- Links a piston rod to a tool plate so that the plate can shift sideways without bending the rod.
- Datum: the floor of the plate's pocket. The pocket is 9.5 mm deep and 23.5 mm wide, with parallel sides.
- Behind the floor: a web 5.5 ±0.04 mm thick with a 15.5 mm hole, then a washer (20 mm outside, 10.5 inside) and nut on the rod. The nut must lock against this part and leave the web free.
- The rod is M10 x 1.25; its tip reaches about 10 mm past the washer.
- Turning the plate must screw this part onto the rod.
- Nothing may rise above the pocket.
- 491 N thrust; stop blows up to 2.6 kN.
- 1,500 a year, in dusty air.

A hexagon in a parallel pocket lets the plate act as the spanner. It also makes the part simple: hexagon bar of free-cutting steel, turned, tapped and nickel-plated.

The head is 22 mm across flats, which leaves 0.75 mm each side in the pocket, while its 25.4 mm corners stop it turning. It is 9.3 mm high, 0.2 mm below the pocket's rim. The 14 mm shank has the same 0.75 mm round it in the hole.

The shank is 5.6 ±0.04 mm long. Against the thickest web it still stands out 0.02 mm, so the washer seats on the shank and the plate floats.

The thread is blind, tapped 12 mm deep, and takes the rod's 10 mm with some to spare. Under the head about 230 mm² bears on the web, so a 2.6 kN blow gives 11 MPa.

CAD program (build123d, mm):

```python
"""Rod end fitting."""

import math
from build123d import *

BREAK = 0.3  # broken edges and lead-ins
PLATE_T = 15
POCKET_DEPTH = 9.5
FITTING_AF, FITTING_HEAD = 22, POCKET_DEPTH - 0.2  # just under the tool face
END_FLOAT = 0.1  # the nut clamps the shank, not the plate, which floats 0.75 each way and never bends the piston rod
FITTING_D, FITTING_SHANK = 14, PLATE_T - POCKET_DEPTH + END_FLOAT
FITTING_TAP, FITTING_DRILL = 12, 13.9
ROD_D = 10
ROD_PITCH_FINE = 1.25


def corners(across_flats):
    return across_flats / math.cos(math.radians(30))


def half_section(*points):
    """The half section of a round piece, from (diameter, z) corners."""
    with BuildSketch(Plane.XZ) as section:
        with BuildLine():
            Polyline(*[(d / 2, z) for d, z in points], close=True)
        make_face()
    return section.sketch


def hexagon(across_flats):
    with BuildSketch() as flats:
        RegularPolygon(across_flats / 2, 6, major_radius=False)
    return flats.sketch


def lead_in(d, edge=BREAK):
    Cone(d / 2, d / 2 + edge, edge, align=(Align.CENTER, Align.CENTER, Align.MAX), mode=Mode.SUBTRACT)


def chamfered_hole(d, depth=None, edge=BREAK):
    Hole(d / 2, depth)
    lead_in(d, edge)


def hex_top(across_flats, z):
    """The 30 degree chamfer that ends a hexagon at z."""
    return [(corners(across_flats), z - (corners(across_flats) - across_flats + 0.4) / 2 * math.tan(math.radians(30))), (across_flats - 0.4, z)]


FITTING_OUTSIDE = [(FITTING_D - 2 * BREAK, -FITTING_SHANK), (FITTING_D, BREAK - FITTING_SHANK), (FITTING_D, 0), (corners(FITTING_AF), 0)]

with BuildPart() as fitting:
    revolve(half_section((0, -FITTING_SHANK), *FITTING_OUTSIDE, *hex_top(FITTING_AF, FITTING_HEAD), (0, FITTING_HEAD)), Axis.Z)
    extrude(hexagon(FITTING_AF), FITTING_HEAD, both=True, mode=Mode.INTERSECT)
    with Locations(Location((0, 0, -FITTING_SHANK), (180, 0, 0))):
        chamfered_hole(ROD_D, FITTING_TAP)
        Hole((ROD_D - ROD_PITCH_FINE) / 2, FITTING_DRILL)

result = fitting.part
```
